For the rear of a battery cartridge, in a dry room:
- It holds two rows of blocks forward. Foam presses on it with 157 N per row, over 56 x 40 mm at x -55 and x 49.7, z 37.
- It must come off to change a block, without drilling.
- Datum, mm: x mid-width, y front of the cartridge, z underside.
- The left row needs the outer face at y 584, the right row at y 505; the step between them is at x 0.
- Tray: left side's inner face x -100.3, with countersunk holes for M3 at y 577, z 10 and 64. M3 threads behind the wall: on y 505 at x 93.3 (z 10, 64) and x 50 (z 8.6); on x 0 at y 535 and 565 (z 8.6). Floor top z 1.2, with no lip under the left panel.
- The tray's ledges fill the top corners above z 72.8: left of x -89 back to y 584, right of x 84 only to y 501. The bay's rails come down to z 75 over both.
- Lid underside z 77.8. Its right skirt, x 85.8 to 87, comes down to z 74.5 and reaches back to y 505.
- 30,000 a year.

A single strip of 1.21 mm galvanised DX51D, folded twice, follows both rows and the step between them, so there is no joint at the corner. A third fold makes a 12 mm flange inside the tray's left side. Its two M3 threads are tapped in drawn collars, because 1.21 mm of sheet is only about two turns.

Elsewhere the threads are in the tray, and the wall has plain 3.6 mm holes. Their 0.6 mm of play takes up folding errors over five screws in two directions.

The foam pushes at mid-panel, so the top edges of both panels turn in as 9 mm flanges. The left panel gets one at the bottom too, standing on the floor, because the tray has no lip there to back it. The left top corner is cut away to pass under the ledge. The right one stands behind the end of its ledge, and is cut at z 74 to pass under the lid's skirt and the rail.

It is pierced, drawn and folded in a progressive die.

The part in FreeCAD (millimetres):

```python
"""Rear wall."""

import FreeCAD as App
import Part
from FreeCAD import Vector

T = 1.21  # 18 gauge; a bend has an inside radius of one thickness
MID, BEND = T / 2, 2 * T
SIDE, HEIGHT, LONG, SHORT, STEP_X = 101.5, 79, 584, 505, 0
LEDGE_Z = 74
RIM_Z = 77.6
SHOULDER_Z = 71
RIGHT_END = SHORT - T - BEND
REAR_FLANGE = 12
STIFFENER = 9
FLOOR_LIPS = ((25, 75), (525, 575))  # along x behind the short row, along y at the step
LID_X = (-92, 87)
PLAY = 0.6  # between the lid's skirts and the turned-up edges of the tray's ledges
UPSTAND_X = (LID_X[0] + T + PLAY + MID, LID_X[1] - T - PLAY - MID)
WALL_THREAD = 3
WALL_HOLE = 3.6
COLLAR_H = 1.2
RIVET_IN = 7
REAR_SCREW_Z, LIP_SCREW_Z, LIP_SCREW_IN = (10, 64), 8.6, 10

X, Y = Vector(1, 0, 0), Vector(0, 1, 0)
YZ = App.Rotation(Vector(1, 1, 1), 120)  # turns x to y, y to z and z to x


def bent(plane, length, outline, outer, inner):
    """Sheet of the given outline, rounded outside and inside its bends, as long as given from its plane."""
    points = [Vector(x, y, 0) for x, y in outline]
    sheet = Part.Face(Part.makePolygon(points + points[:1])).extrude(Vector(0, 0, length))
    for radius, corners in ((BEND, outer), (T, inner)):
        for x, y in corners:
            middle = Vector(x, y, length / 2)
            edge = min(sheet.Edges, key=lambda e: e.CenterOfMass.distanceToPoint(middle))
            sheet = sheet.makeFillet(radius, [edge])
    sheet.Placement = plane
    return sheet


def slab(xs, ys, zs):
    size = [b - a for a, b in (xs, ys, zs)]
    return Part.makeBox(*size, Vector(xs[0], ys[0], zs[0]))


SIDE_SEATS = [(LONG - RIVET_IN, z) for z in REAR_SCREW_Z]
REAR_SEATS = [*[(SIDE - RIVET_IN - T, z) for z in REAR_SCREW_Z], (sum(FLOOR_LIPS[0]) / 2, LIP_SCREW_Z)]
STEP_SEATS = [(y, LIP_SCREW_Z) for y in (FLOOR_LIPS[1][0] + LIP_SCREW_IN, FLOOR_LIPS[1][1] - LIP_SCREW_IN)]

bottom, top = T + BEND, RIM_Z - BEND
left, right = T - SIDE, SIDE - MID
wall = bent(
    App.Placement(Vector(0, 0, bottom), App.Rotation()),
    top - bottom,
    [
        (left, LONG - REAR_FLANGE),
        (left, LONG),
        (STEP_X, LONG),
        (STEP_X, SHORT),
        (right, SHORT),
        (right, SHORT - T),
        (STEP_X - T, SHORT - T),
        (STEP_X - T, LONG - T),
        (left + T, LONG - T),
        (left + T, LONG - REAR_FLANGE),
    ],
    outer=[(left, LONG), (STEP_X, LONG), (STEP_X - T, SHORT - T)],
    inner=[(left + T, LONG - T), (STEP_X - T, LONG - T), (STEP_X, SHORT)],
)
wall = wall.cut(slab((-SIDE, UPSTAND_X[0] + 2), (SHORT, LONG), (SHOULDER_Z, HEIGHT)))
wall = wall.cut(slab((UPSTAND_X[1], SIDE), (RIGHT_END, SHORT), (LEDGE_Z, HEIGHT)))

# Flanges stiffen the panels against the rows
tail, shoulder = (UPSTAND_X[0] + 4, STEP_X - 8), (STEP_X + 8, UPSTAND_X[1] - 4)
for (x0, x1), y, outside, inside in (
    (tail, LONG, T, 2 * T),
    (tail, LONG, RIM_Z, RIM_Z - T),
    (shoulder, SHORT, RIM_Z, RIM_Z - T),
):
    flange = bent(
        App.Placement(Vector(x0, 0, 0), YZ),
        x1 - x0,
        [
            (y, HEIGHT / 2),
            (y, outside),
            (y - STIFFENER, outside),
            (y - STIFFENER, inside),
            (y - T, inside),
            (y - T, HEIGHT / 2),
        ],
        outer=[(y, outside)],
        inner=[(y - T, inside)],
    )
    wall = wall.fuse(flange).removeSplitter()

# Collars for the M3 threads, drawn inward out of the left flange
collars = [
    Part.makeCylinder((WALL_THREAD + T) / 2, COLLAR_H, Vector(2 * T - SIDE, y, z), X) for y, z in SIDE_SEATS
]
threads = [Part.makeCylinder(WALL_THREAD / 2, 4 * T, Vector(-SIDE, y, z), X) for y, z in SIDE_SEATS]
wall = wall.fuse(collars).cut(threads)

rear_holes = [Part.makeCylinder(WALL_HOLE / 2, T, Vector(x, SHORT, z), -Y) for x, z in REAR_SEATS]
step_holes = [Part.makeCylinder(WALL_HOLE / 2, T, Vector(STEP_X, y, z), -X) for y, z in STEP_SEATS]
wall = wall.cut(rear_holes + step_holes)

result = wall.removeSplitter()
Part.show(result)
```
